Job: clamp the outer ring of a servo motor's front bearing from outside, and hold the shaft seal. Heights z run into the motor from its mounting face.

The housing has a recess 94 across with its floor at z 2.3, then a 62.01 bore in which the bearing's outer ring (62) starts at z 7. Six M4 threads lie on an 80 circle in that floor. Nothing may stand out beyond the spigot's end at z −6, screw heads included.

The shaft is 28 at the seal, a standard 28 x 52 x 7. Before the seal goes in, a circlip and a press tube, up to 42 across, must pass through to the bearing's inner ring (30 bore).

The shaft can pull outward with 229 N, spring included. The joint to the housing must keep out water jets. 10,000 pieces a year.

The clamp must act on the bearing whatever the tolerances. So the pilot reaches the ring at z 7 while the flange stops at z 2, 0.3 mm clear of the floor. The price is light screw torque, with thread lock.

A die casting in A380 comes close to shape, and all its turned surfaces are then cut from both sides.

The flange is 93.6 mm across and 5.5 mm thick, with its face at z −3.5. Button heads 2.2 mm high end at z −5.7, inside the spigot. A boss of 66 mm surrounds the 52 mm seal bore with 7 mm of wall.

The seal stops on a shoulder 2 mm thick. Its 48 mm bore lets circlip and press tube through. Behind it the bore opens to 55 mm, so that only the outer ring is touched.

The 61.96 mm pilot carries an O-ring groove, 1.17 deep and 2 wide, which squeezes a 1.5 mm cord by 20%.

The model, in build123d:

```python
"""Bearing retainer."""

import math
from build123d import *

SPIGOT_H = 6
RECESS_IN, RECESS_OUT, RECESS_DEPTH = 66, 94, 2.5
LEAD_IN = 0.5
PILOT_PLAY = 0.04
CLEAR = {3: 3.5, 4: 4.5}  # clearance holes for M3 and M4; the one for M4, used here, is ISO 273 medium
FRONT_BEARING, FRONT_BEARING_Z = (30, 62, 16), 7  # 6206, fixed
SEAL, SEAL_Z = (28, 52, 7), -5  # DIN 3760
GROOVE_DEPTH = 1.17
GROOVE_W = 2
RETAINER_CIRCLE, RETAINER_SCREWS, RETAINER_PLAY = 80, 6, 0.4
RETAINER_T, RETAINER_GAP = 5.5, 0.3  # its flange stays clear of the housing, so that the pilot always presses on the bearing
RETAINER_PILOT, SHOULDER_BORE, SHOULDER_T = FRONT_BEARING[1] - PILOT_PLAY, 48, 2
LIP_BORE = 55


def polar(r, degrees):
    return r * math.cos(math.radians(degrees)), r * math.sin(math.radians(degrees))


def section(points):
    """A half section through (radius, z) points, to revolve about z; a third number rounds that corner."""
    with BuildSketch(Plane.XZ) as sketch:
        with BuildLine():
            Polyline(*[point[:2] for point in points], close=True)
        make_face()
        for r, z, radius in (point for point in points if len(point) > 2):
            fillet(sketch.vertices().sort_by_distance((r, z, 0))[0], radius)
    return sketch.sketch


RETAINER_HOLES = [polar(RETAINER_CIRCLE / 2, k * 360 / RETAINER_SCREWS) for k in range(RETAINER_SCREWS)]
RECESS_Z = RECESS_DEPTH - SPIGOT_H
RETAINER_BACK_Z = RECESS_Z + RETAINER_T
RECESS_FLOOR_Z = RETAINER_BACK_Z + RETAINER_GAP


def o_ring_groove(pilot, z):
    """Half section of the groove in a pilot of that diameter."""
    floor, outside = pilot / 2 - GROOVE_DEPTH, pilot / 2 + GROOVE_DEPTH
    return section([(floor, z - GROOVE_W / 2), (outside, z - GROOVE_W / 2), (outside, z + GROOVE_W / 2), (floor, z + GROOVE_W / 2)])


RETAINER_R, RETAINER_GROOVE_Z = (RECESS_OUT - RETAINER_PLAY) / 2, (RECESS_FLOOR_Z + FRONT_BEARING_Z) / 2 - 0.2
SEAL_STOP_Z = SEAL_Z + SEAL[2]
RETAINER_BOSS_OUTLINE = [(RECESS_IN / 2 - LEAD_IN, -SPIGOT_H), (RECESS_IN / 2, LEAD_IN - SPIGOT_H), (RECESS_IN / 2, RECESS_Z),
                         (RETAINER_R - 0.3, RECESS_Z), (RETAINER_R, RECESS_Z + 0.3), (RETAINER_R, RETAINER_BACK_Z)]
RETAINER_SEAL_BORE = [(SEAL[1] / 2 + 0.3, -SPIGOT_H), (SEAL[1] / 2, 0.8 - SPIGOT_H), (SEAL[1] / 2, SEAL_STOP_Z),
                      (SHOULDER_BORE / 2, SEAL_STOP_Z), (SHOULDER_BORE / 2, SEAL_STOP_Z + SHOULDER_T)]
RETAINER_PILOT_OUTLINE = [(RETAINER_PILOT / 2 - 0.3, FRONT_BEARING_Z), (RETAINER_PILOT / 2, FRONT_BEARING_Z - 0.3), (RETAINER_PILOT / 2, RETAINER_BACK_Z)]
RETAINER_RELIEF = [(LIP_BORE / 2 + 0.3, FRONT_BEARING_Z), (LIP_BORE / 2, FRONT_BEARING_Z - 0.3), (LIP_BORE / 2, SEAL_STOP_Z + SHOULDER_T)]

with BuildPart() as retainer:
    revolve(section([*RETAINER_BOSS_OUTLINE, *RETAINER_PILOT_OUTLINE[::-1], *RETAINER_RELIEF, *RETAINER_SEAL_BORE[::-1]]), Axis.Z)
    revolve(o_ring_groove(RETAINER_PILOT, RETAINER_GROOVE_Z), Axis.Z, mode=Mode.SUBTRACT)
    with Locations(*RETAINER_HOLES):
        Hole(CLEAR[4] / 2)

result = retainer.part
```
